Eight of these a year hold a rover's wheels on their shafts. The part pulls the wheel hub inward against a collar on the shaft and closes the hub's end.

Measure from the hub's outer end face. The face is a ring, 24.4 mm outside, round a 15 mm bore with 0.5 mm chamfers. The shaft ends 2 mm below it, with an M5 thread 10 mm deep in its centre. The screw is a standard M5 x 16 cap screw, whose head is 8.5 mm across and 5 mm high. Other screw heads stand round the hub, 18.7 mm from the axis at their inner edge, and a key must still reach them. The wheel's rim reaches 26 mm further out than the face.

Side force on the wheel is up to 100 N. It is the most visible part of the wheel, in sand and rain.

The clamping force has to go into the hub and not into the shaft. A spigot of 14.8 mm enters the bore by 1.3 mm and centres the cap, but stops 0.7 mm short of the shaft's end. The cap's shoulder therefore always bears on the hub first.

It is turned from 6061-T6 bar and anodised black, against weather and for looks. The outside is 28 mm, which covers the hub's end and stays 4.7 mm clear of the neighbouring screw heads. The height is 12 mm, so the cap ends 14 mm inside the rim and stones meet the rim first.

A 9.5 mm recess, 5.5 mm deep, sinks the screw's head by 0.5 mm. Under the head 7.8 mm of metal remain, and the 16 mm screw still engages the shaft's thread by 7.5 mm.

The model, in CadQuery:

```python
"""Hub cap. z = 0 is the wheel's middle plane and +z is outboard; the hub's outer end face is at z = HUB_END."""

import cadquery as cq

CLEAR = {3: 3.4, 4: 4.5, 5: 5.5, 6: 6.6}  # clearance holes
HUB_END = 12
CAP_D, CAP_H, CAP_SEAT = 28, 12, 18.5
SHAFT_D = 15

cap = (
    cq.Workplane("XY", origin=(0, 0, HUB_END))
    .circle(CAP_D / 2)
    .extrude(CAP_H)
    .faces(">Z")
    .edges()
    .chamfer(1.5)
    .faces("<Z")
    .edges()
    .chamfer(0.5)
)

# spigot
cap = (
    cap.faces("<Z")
    .workplane(origin=(0, 0, HUB_END))
    .circle(SHAFT_D / 2 - 0.1)
    .extrude(1.3)
    .faces("<Z")
    .edges()
    .chamfer(0.3)
)

# screw hole
cap = (
    cap.faces(">Z")
    .workplane(origin=(0, 0, HUB_END + CAP_H))
    .cboreHole(CLEAR[5], 2 * 4.75, HUB_END + CAP_H - CAP_SEAT)
)

result = cap
```
